Two carbon wing spars, 11.9 mm in diameter, plug in from either side of a model glider's fuselage and must be joined so that each wing can carry 100 N of lift centred 500 mm from the middle. Each spar rises outward at 0.8° and ends 1 mm short of the centre plane; the joint is held near its ends by plastic bosses of 20 mm outside diameter, about 48 mm from the centre, and must stay inside the wing roots, whose faces stand 52 mm from it. Wings go on and off every flying day, and the product sells 3,000 a year.

The joint carries the whole bending moment across the middle: 100 N × 0.45 m = 45 N m. I saw it 103 mm long from drawn 7075-T6 tube, 16 mm outside, which still leaves the bosses about 1.8 mm of wall.

The dihedral is in the bores. Each is reamed to 12 mm from its own end at 0.8°, and they meet in the middle. I set the mouths 0.36 mm above the tube's axis and the meeting point 0.36 mm below it, so the wall behind the chamfered mouths never falls under about 1.5 mm. The stress in the middle is then about 175 MPa, roughly a third of this alloy's yield.

If the sleeve turned, dihedral would become sweep. A flat under each end, 8 mm long and 0.7 mm deep, therefore fixes its angle, in the reaming jig and in the bosses. The mouths are chamfered to 13 mm so that no edge bites the carbon.

The model, in build123d:

```python
"""Sleeve. Its two bores meet in the middle; their mouths are chamfered, so that no edge bites the carbon."""

import math
from build123d import *

DIHEDRAL = 0.8
SLEEVE_D, SLEEVE_BORE, SLEEVE_L, SLEEVE_MOUTH = 16, 12, 103, 13  # reamed from each end at the dihedral
SLEEVE_FLAT = (8, 0.7)  # length and depth of the flat under each end, which clocks it in the bosses
TOP = (Align.CENTER, Align.CENTER, Align.MAX)


def tan(degrees):
    return math.tan(math.radians(degrees))


def rod(start, end, d, end_d=None):
    """A cylinder or cone from one point to another."""
    way = Vector(end) - Vector(start)
    plane = Plane(Vector(start), z_dir=way)
    return Solid.make_cone(d / 2, end_d / 2, way.length, plane) if end_d else Solid.make_cylinder(d / 2, way.length, plane)


def sleeve_rise():
    """The sleeve's axis lies halfway up its two slanted bores."""
    return SLEEVE_L / 4 * tan(DIHEDRAL)


def sleeve_bores():
    """Mouth and direction of the bore for each spar."""
    return [((side * SLEEVE_L / 2, 0, sleeve_rise()), tuple(Vector(-side, 0, -tan(DIHEDRAL)).normalized())) for side in (1, -1)]


(length, depth), (mouth, way) = SLEEVE_FLAT, sleeve_bores()[0]
bore = Plane(mouth, z_dir=way)
with BuildPart() as sleeve:
    with BuildSketch(Plane.YZ):
        Circle(SLEEVE_D / 2)
    extrude(amount=SLEEVE_L / 2)
    with Locations((SLEEVE_L / 2, 0, depth - SLEEVE_D / 2)):
        Box(2 * length, SLEEVE_D, 2 * depth, align=TOP, mode=Mode.SUBTRACT)
    add([bore * rod((0, 0, -1), (0, 0, SLEEVE_L / 2 + 1), SLEEVE_BORE), bore * rod((0, 0, -0.5), (0, 0, 1), SLEEVE_MOUTH + 1, SLEEVE_MOUTH - 2)], mode=Mode.SUBTRACT)
    mirror(about=Plane.YZ)

result = sleeve.part
```
